In a robot's elbow, this shaft takes torque from a gear and passes it to a long tube that drives the wrist's bend. Distances are from its rear end.

- Gear: 35 mm bore, from 0 to 19 mm, with a keyway for a 6 mm key
- Shim ring from 19 to 21 mm; ball bearing 35 × 47 × 7 from 21 to 28 mm, located from the front
- Beyond the bearing it runs inside a 44 mm bore
- Drive tube: mouth at 40 mm; internal spline of module 1 with 33 teeth, engaged from 52 to 72 mm
- Another shaft, 20 mm thick, turns inside this one; its seal, 20 × 26 × 4, sits at the front end
- Peak torque 56 N m, 2,360 rpm, in grease
- 60 a year

The inner shaft makes this one hollow: a 22 mm bore leaves 1 mm all round. I turn it from tempered 42CrMo4, 75 mm long, then hob the spline, mill the keyway and grind the seats. Tempered bar needs no later hardening that could warp so thin a part.

Gear, shim and bearing share one 35 mm seat, 0.012 mm oversize for the bearing's press fit. They all go on from the rear, up to a 39 mm collar that starts at 28 mm. The collar clears the surrounding bore by 2.5 mm.

A keyway 16 mm long fits under the 19 mm gear. The peak puts 3.2 kN on the key, about 100 MPa on the straight part of the keyway's flank.

Behind the spline, a 30 mm groove 12 mm long lets the hob run out. There the hollow section twists at only 15 MPa. The front 5 mm are bored to 26 mm for the seal.

CAD program (FreeCAD, mm):

```python
"""J5 wheel shaft. Its rear end lies at z = -100, and z runs toward the front."""

import math
import FreeCAD as App
import Part
from FreeCAD import Vector

ELBOW_GEARS = {"length": {4: 19, 5: 19}, "z": {4: -60, 5: -81}}
SHAFTS = {5: {"d": 35, "bore": 22}}  # under the elbow's wheels
DRIVE_TUBES = {5: {"teeth": 33, "rear": -48}}  # rear: z where the spline on the wheel's shaft starts
SPLINE = {"module": 1, "length": 20, "relief": 12, "nose": 3, "backlash": 0.02}  # 20 degree flanks, for the shop has no 30 degree hob
RING_FIT = 0.012  # of the one ring of a small ball bearing that is pressed; it takes 0.010 of a C3 clearance of 0.015 to 0.033 at a bore of 35
KEY = {"w": 6, "short": 16, "sunk": 3.5}
BEARINGS = {"6807": (35, 47, 7)}
LIP_SEALS = {6: (20, 26, 4)}  # on the J6 shaft; it keeps the elbow's grease out of the forearm
EDGE = 0.5  # chamfer of the turned corners


def polar(radius, angle):
    return Vector(radius * math.cos(math.radians(angle)), radius * math.sin(math.radians(angle)), 0)


def revolved(points):
    """A solid about z through (r, z) points."""
    corners = [Vector(r, 0, z) for r, z in points]
    half = Part.Face(Part.makePolygon(corners + corners[:1]))
    return half.revolve(Vector(0, 0, 0), Vector(0, 0, 1), 360)


def tooth_flank(module, teeth, backlash):
    """Radius and half tooth angle along an involute flank, root to tip; 20 degree pressure angle."""
    r, angle = module * teeth / 2, math.radians(20)
    base, root, tip = r * math.cos(angle), r - 1.25 * module, r + module
    half = math.pi / 2 / teeth - backlash / 2 / r + math.tan(angle) - angle
    corner = math.pi * r / 2 / teeth + backlash / 2 - (r - root) * math.tan(angle)  # of the hob; rounded, it sweeps the root's fillet
    sweep = (r - root) / math.tan(angle)
    side = [(math.hypot(root, x), math.pi / teeth - math.atan(x / root) + (x - corner * (1 - 0.35 * (1 - x / sweep) ** 2)) / r) for x in (0, 0.4 * sweep, 0.7 * sweep)]
    start = math.hypot(root, sweep)
    rolls = [math.acos(min(base / (start + (tip - start) * k / 4), 1)) for k in range(5)]
    side += [(base / math.cos(roll), half - math.tan(roll) + roll) for roll in rolls]
    return [(radius, math.degrees(turn)) for radius, turn in side]


def spline_edge(points):
    curve = Part.BSplineCurve()
    curve.interpolate(points)
    return curve.toShape()


def toothed(module, teeth, backlash):
    """A gear's section, with a tooth on +x."""
    side, step = tooth_flank(module, teeth, backlash), 360 / teeth
    edges = []
    for k in range(teeth):
        up = [polar(r, k * step - a) for r, a in side]
        down = [polar(r, k * step + a) for r, a in reversed(side)]
        after = polar(side[0][0], (k + 1) * step - side[0][1])
        edges += [spline_edge(up), Part.makeLine(up[-1], down[0]), spline_edge(down), Part.makeLine(down[-1], after)]
    return Part.Face(Part.Wire(edges))


WHEEL_BACK = {axis: z - ELBOW_GEARS["length"][axis] for axis, z in ELBOW_GEARS["z"].items()}
J6_SEAL_Z = DRIVE_TUBES[5]["rear"] + SPLINE["length"] + SPLINE["nose"] - 5
J5_COLLAR = WHEEL_BACK[4] + BEARINGS["6807"][2]
axis = 5

# A stepped shaft that ends in a relief for the hob, a spline, and a nose
start, rear = WHEEL_BACK[axis], DRIVE_TUBES[axis]["rear"]
end = rear + SPLINE["length"] + SPLINE["nose"]
radius = SHAFTS[axis]["d"] / 2
seat = radius + RING_FIT / 2
collar = 39 / 2
nose = radius - 2.5
shaft = revolved([
    (0, start),
    (seat - EDGE, start),
    (seat, start + EDGE),
    (seat, J5_COLLAR),
    (collar - EDGE, J5_COLLAR),
    (collar, J5_COLLAR + EDGE),
    (collar, J5_COLLAR + 6 - EDGE),
    (collar - EDGE, J5_COLLAR + 6),
    (radius, J5_COLLAR + 6),
    (radius, rear - SPLINE["relief"]),
    (nose, rear - SPLINE["relief"]),
    (nose, end - EDGE),
    (nose - EDGE, end),
    (0, end),
])

# Spline, its teeth chamfered at the front
teeth = toothed(SPLINE["module"], DRIVE_TUBES[axis]["teeth"], SPLINE["backlash"])
teeth.translate(Vector(0, 0, rear))
teeth = teeth.extrude(Vector(0, 0, SPLINE["length"]))
chamfer = Part.makeCone(radius - EDGE + SPLINE["length"], radius - EDGE, SPLINE["length"], Vector(0, 0, rear))
shaft = shaft.fuse(teeth.common(chamfer)).removeSplitter()

# Bore, with the J6 seal's seat at the front
bore, seal = SHAFTS[axis]["bore"] / 2, LIP_SEALS[6][1] / 2
inside = revolved([
    (0, start),
    (bore + EDGE, start),
    (bore, start + EDGE),
    (bore, J6_SEAL_Z - EDGE),
    (bore + EDGE, J6_SEAL_Z),
    (seal, J6_SEAL_Z),
    (seal, end - EDGE),
    (seal + EDGE, end),
    (0, end),
])

# Keyway toward +x
x, z = radius - KEY["sunk"], (ELBOW_GEARS["z"][axis] + WHEEL_BACK[axis]) / 2
w, tip = KEY["w"] / 2, KEY["short"] / 2
straight = tip - w
slot = Part.Wire([
    Part.makeLine(Vector(x, w, z - straight), Vector(x, w, z + straight)),
    Part.Arc(Vector(x, w, z + straight), Vector(x, 0, z + tip), Vector(x, -w, z + straight)).toShape(),
    Part.makeLine(Vector(x, -w, z + straight), Vector(x, -w, z - straight)),
    Part.Arc(Vector(x, -w, z - straight), Vector(x, 0, z - tip), Vector(x, w, z - straight)).toShape(),
])
keyway = Part.Face(slot).extrude(Vector(KEY["w"], 0, 0))

result = shaft.cut(inside).cut(keyway).removeSplitter()
Part.show(result)
```
